- Leads cables out of the rear of a robot's hollow forearm drive and keeps gear oil away from them.
- Datum: the rear face of the big gear's web, on the axis; distances in mm.
- Web: recess 138 across, with ten 11 mm holes on a 118 circle. The M10 screws that hold the gear to its spindle pass through them, with 16 mm heads.
- Ahead: the gear's bore is 100. The spindle begins at 17, with a bore of 98, 14 deep. Oil must not pass this joint.
- Behind: a fixed shaft seal, 100 x 120 x 12, lies at 143 to 155. It is fitted last, pushed over the sleeve's rear end with its lip leading.
- Cables: a bundle 50 across that twists.
- Turns with the gear at up to 28 rpm and carries no torque.
- 600 a year.

Oil can escape at two places, so the sleeve needs a running surface at the rear and a static seal at the front. One turned piece does both. I start from C45 tube, which saves drilling out the bore.

The rear is a 100 mm land reaching 156 mm behind the web, just past the seal. Only this land is hardened, since the lip would wear a groove in soft steel; land and pilot are ground. An 8 mm flange, 137 mm across, sits in the recess under the gear's own screws, whose heads clear the land by 1 mm.

The front pilot is 97.94 mm across and enters the spindle by 13 mm. A 93 mm groove in it squeezes a 3 mm O-ring to 2.5 mm. The 86 mm bore leaves a 7 mm wall under the land and plenty of room for the cables, with chamfered ends.

The seal's lip leads as it is pushed over the rear end. A 1 mm chamfer at 45° would come down only to 98 mm, where the lip can catch and fold. So the sleeve runs on behind the land to 164 mm behind the web, and these last 8 mm are a smooth cone at 20° to the axis, down to 94 mm; the land stays whole to 156 mm.

The model, in CadQuery:

```python
"""Seal sleeve. z runs forward along the axis; the rear face of the gear's web, the brief's datum, is at z = -160."""

import math
import cadquery as cq

PLAY = 0.06  # a pilot is so much smaller than its seat
LIP_SLOPE = math.tan(math.radians(20))  # of the lead-in that enters a seal against its lip
CLEAR = {3: 3.4, 4: 4.5, 5: 5.5, 6: 6.6, 8: 9, 10: 11, 12: 13.5, 16: 17.5}

DOME_BACK = -315
SPIGOT = 13  # the front pilot enters the spindle so far; its O-ring keeps the oil out
WHEEL_4_BOLTS = (10, 118, 18)  # count, pitch circle diameter, start angle


def gland_of(d, level):
    """The groove in a pilot of diameter d that squeezes a cord of 3 to 2.5."""
    return d - 5, level - 2, level + 2


WHEEL_4_X, WHEEL_4_WEB = (-178, -143), -160
REAR_RING = (98, WHEEL_4_X[1] + 7)

start, end = DOME_BACK - 9, WHEEL_4_X[1] + SPIGOT
land, flange, pilot, bore = 100 / 2, 137 / 2, (REAR_RING[0] - PLAY) / 2, 86 / 2
flange_back = WHEEL_4_WEB - 8
edge = 1
nose = 8  # the cone lies behind the seal's land

# (radius, z) up the outside and back down the bore
profile = [
    (land - nose * LIP_SLOPE, start),
    (land, start + nose),
    (land, flange_back),
    (flange - edge, flange_back),
    (flange, flange_back + edge),
    (flange, WHEEL_4_WEB - edge),
    (flange - edge, WHEEL_4_WEB),
    (pilot, WHEEL_4_WEB),
    (pilot, end - edge),
    (pilot - edge, end),
    (bore + edge, end),
    (bore, end - edge),
    (bore, start + edge),
    (bore + edge, start),
]
sleeve = cq.Workplane("XZ").polyline(profile).close().revolve(360, (0, 0), (0, 1))

groove_d, low, high = gland_of(*REAR_RING)
groove = (
    cq.Workplane("XY", origin=(0, 0, low))
    .circle(REAR_RING[0] / 2 + 1)
    .circle(groove_d / 2)
    .extrude(high - low)
)

count, bolt_circle, first = WHEEL_4_BOLTS
bolt_holes = (
    cq.Workplane("XY", origin=(0, 0, WHEEL_4_WEB - 9))
    .polarArray(bolt_circle / 2, first, 360, count)
    .circle(CLEAR[10] / 2)
    .extrude(9 + 0.5)
)

result = sleeve.cut(groove).cut(bolt_holes)
```
